Close the end of a grease relief valve and back its spring. The pressure is set with shims, so nobody must be able to raise it by turning this part, nor take away the valve's lift.

Datum: the end face of the valve body. The body's end is 8.5 mm across for 2.5 mm, followed by an M10 × 1 thread down to 9 mm below the face; then it widens to 12 mm. The spring, 6 mm outside, must be stopped level with the end face. It pushes with 49 N when the valve is shut and 61 N when fully open. A 2.9 mm guide pin also stops there, after 0.73 mm of lift. Grease escapes elsewhere, so there is no pressure here. Outdoors; 4,000 a year.

If the cap can only be tightened to one place, it cannot raise the setting. So its flat floor, 7 mm deep, lands on the valve body's end face. Spring and guide pin then always stop at that same level, however hard the cap is turned. Backed off, it would lower the pressure by about a third a turn, so threadlocker on the M10 thread holds it home.

The bore is 9 mm, which clears the body's 8.5 mm end, and is tapped M10 × 1 for 5.5 mm from the mouth. The mouth stops 2 mm short of the end of the body's thread, so the floor always touches first.

With 61 N at most and no grease pressure, a 1.5 mm roof and 1 mm of wall outside the thread are plenty. The cap is 12 mm across, the same as the body, and 8.5 high.

It is turned and tapped from free-cutting bar, chamfered at the closed end, and zinc-plated against the weather.

The model, in build123d:

```python
"""Relief cap. z = 0 is its open mouth and z points to the closed end; the valve body's end face lies at z = 7."""

from math import radians, tan
from build123d import *

M10 = (10, 1, 9)
DRILL_ANGLE = 140
POINT = 0.5 / tan(radians(DRILL_ANGLE / 2))  # length of a drill's point, in diameters
RELIEF_D = 12
CAP_H = 8.5
CAP_DEEP = 7
CAP_TAP = 5.5
CAP = [(RELIEF_D, 0), (RELIEF_D, CAP_H - 0.4), (RELIEF_D - 0.8, CAP_H)]


def half(outline, rounds=()):
    """The half section of a round outline; rounds gives its first corners their radii."""
    with BuildSketch(Plane.XZ) as section:
        Polygon((0, outline[0][1]), *[(d / 2, z) for d, z in outline if d], (0, outline[-1][1]), align=None)
        for (d, z), r in zip(outline, rounds):
            fillet(section.vertices().sort_by_distance((d / 2, z))[0], r)
    return section.sketch


def drill(mouth, d, depth, point=POINT):
    """Drills from a location along its -z."""
    with BuildPart() as hole:
        revolve(half([(0, -depth - d * point), (d, -depth), (d, 0)]))
    add(mouth * hole.part, mode=Mode.SUBTRACT)


with BuildPart() as cap:  # screwed home on the body's end, so it can neither raise the setting nor take away the lift
    revolve(half(CAP))
    drill(Rot(X=180), M10[2], CAP_DEEP, 0)
    drill(Rot(X=180), M10[0], CAP_TAP, 0)

result = cap.part
```
